- Job: the lower plate of a camera suspension. It carries the camera's tilt pivot.
- Datum: middle of this part's upper face; x right, y forward, z up.
- Four rubber dampers at (±8, ±15) hold it 8 mm below a fixed plate. They button into 9 mm holes through 1.6 mm.
- The fixed plate is 1.6 mm thick, with windows of 3.3 x 14 mm at x = ±8.65 and 3.65 mm free above the wall.
- The camera's cradle pivots on an M3 screw along x, at y = -7, z = -8.6. Its 3 mm lug lies on the -x side of x = 0. At both ends of a 60 degree tilt it lands on a flat at z = -1.6.
- Load: about 40 g, 0.05 N m of pivot friction, and a finger's push while tilting.
- The camera must not fall if a damper lets go, nor may anything touch in flight within 1 mm.
- 200,000 a year.

The dampers are soft, so the plate needs its own limits for a finger's push. I mould them on, in ABS.

Two hooks rise through the fixed plate's windows and stand 1 mm clear of it. On a hook of the full 1.3 mm the draft would leave only 0.9 mm at the outer side, 0.1 mm less than asked, so both outer faces are set in by 0.15 mm. Their barbs point inward, so a sideways push sets one of them deeper, and they catch the camera if a damper lets go. Four posts, 7 mm high at the middles of the edges, leave 1 mm to the fixed plate and stop an upward push.

The plate is 29 x 44 mm and 1.6 mm thick, as the dampers' necks ask. Its underside is then the flat at z = -1.6 on which the tilt ends.

Below it a 3 mm lug carries an 8 mm eye with a 3.2 mm hole. The eye stands 0.2 mm proud of the drafted lug, so flat faces meet at the friction joint. Windows beside the hooks let the mould reach under the barbs.

The model, in CadQuery:

```python
"""Camera hanger."""

import math
import cadquery as cq


def tan(angle):
    return math.tan(math.radians(angle))


MOUNT_Y = 16
MOUNT_T = 1.6
HANGER = (29, 44)
DAMPER_X, DAMPER_Y = 8, 15
DAMPERS = [(x, y) for x in (-DAMPER_X, DAMPER_X) for y in (-DAMPER_Y, DAMPER_Y)]
DAMPER_H = 8
DAMPER_NECK = 9
KEEPER_L, KEEPER_T, KEEPER_BARB, KEEPER_GAP, BUMP_POST = 12, 1.3, 0.7, 1, (3.6, 1.4)  # hooks and posts that stand clear in flight and take a finger's push
PIVOT_Y = 9
PIVOT_DROP = 7
LUG_T = 3
EYE_D = 8
PIVOT_HOLE = 3.2


def pad(x, y, length, width, tip, radius=0.0, draft=1.0, angle=0.0):
    """A block, length x width at the height tip, that thickens toward its root; radius rounds its corners."""
    grow = tip * tan(draft)
    outline = cq.Sketch().rect(length + 2 * grow, width + 2 * grow)
    if radius:
        outline = outline.vertices().fillet(radius + grow)
    block = cq.Workplane("XY").placeSketch(outline).extrude(tip, taper=draft)
    return block.rotate((0, 0, 0), (0, 0, 1), angle).translate((x, y, 0))


def lug_cheeks(root, tip):
    """A lug's thickness, drafted from the height root to tip. The eye stands proud of it on both sides."""
    low, high, lean = 0.2, LUG_T - 0.2, abs(tip - root) * tan(0.6)
    outline = [(low, root), (high, root), (high - lean, tip), (low + lean, tip)]
    return cq.Workplane("XZ").polyline(outline).close().extrude(60, both=True)


HANGER_PIVOT = (PIVOT_Y - MOUNT_Y, -MOUNT_T - PIVOT_DROP)  # y, z


def keeper_hook(side):
    """A hook that snaps through the fixed plate and then stands clear of it. Its barb points inward, so that a sideways push sets it deeper."""
    x, under, reach = DAMPER_X, DAMPER_H + MOUNT_T + KEEPER_GAP, KEEPER_GAP + KEEPER_BARB
    # The outer face is set in by 0.15, so that its draft leaves the gap in the window
    outline = [(x + 0.12, 0), (x + KEEPER_T + 0.15, 0), (x + KEEPER_T - 0.15, under + 1.5), (x - reach + 0.8, under + 1.5), (x - reach, under + 0.25), (x - reach, under), (x, under)]
    return (
        cq.Workplane("XZ")
        .polyline([(side * a, z) for a, z in outline])
        .close()
        .extrude(KEEPER_L, both=True)
        .intersect(pad(0, 0, HANGER[0], KEEPER_L - 0.3, under + 1.5, draft=0.7))
    )


def keeper_window(side):
    """The mould reaches the barb through this."""
    wide, under = KEEPER_GAP + KEEPER_BARB + 0.2, DAMPER_H + MOUNT_T + KEEPER_GAP
    outline = [(DAMPER_X - wide - 0.15, -MOUNT_T), (DAMPER_X + 0.14, -MOUNT_T), (DAMPER_X + 0.12, 0), (DAMPER_X, under), (DAMPER_X - wide, under)]
    return (
        cq.Workplane("XZ")
        .polyline([(side * a, z) for a, z in outline])
        .close()
        .extrude(KEEPER_L / 2 + 0.3, both=True)
    )


y, z = HANGER_PIVOT
eye = cq.Workplane("YZ").center(y, z).circle(EYE_D / 2).extrude(LUG_T)
pivot = cq.Workplane("YZ").center(y, z).circle(PIVOT_HOLE / 2).extrude(LUG_T)
lug = (
    cq.Workplane("YZ")
    .moveTo(y - 4.4, z - 0.9)
    .threePointArc((y, z - 4.5), (y + 4.4, z - 0.9))
    .lineTo(y + 9, -MOUNT_T)
    .lineTo(y - 4.8, -MOUNT_T)
    .close()
    .extrude(LUG_T)
    .intersect(lug_cheeks(-MOUNT_T, z - 5))
    .union(eye)
    .cut(pivot)
)

hanger = (
    cq.Workplane("XY")
    .rect(*HANGER)
    .extrude(-MOUNT_T)
    .edges("|Z")
    .fillet(6)
    .pushPoints(DAMPERS)
    .hole(DAMPER_NECK)
    .union(lug)
)
for side in (1, -1):
    hanger = hanger.cut(keeper_window(side)).union(keeper_hook(side))

edge_x, edge_y = (size / 2 - BUMP_POST[1] for size in HANGER)
for a, b, angle in ((0, edge_y, 0), (edge_x, 0, 90)):
    for side in (1, -1):
        hanger = hanger.union(pad(side * a, side * b, *BUMP_POST, DAMPER_H - KEEPER_GAP, 0.5, angle=angle))

result = hanger
```
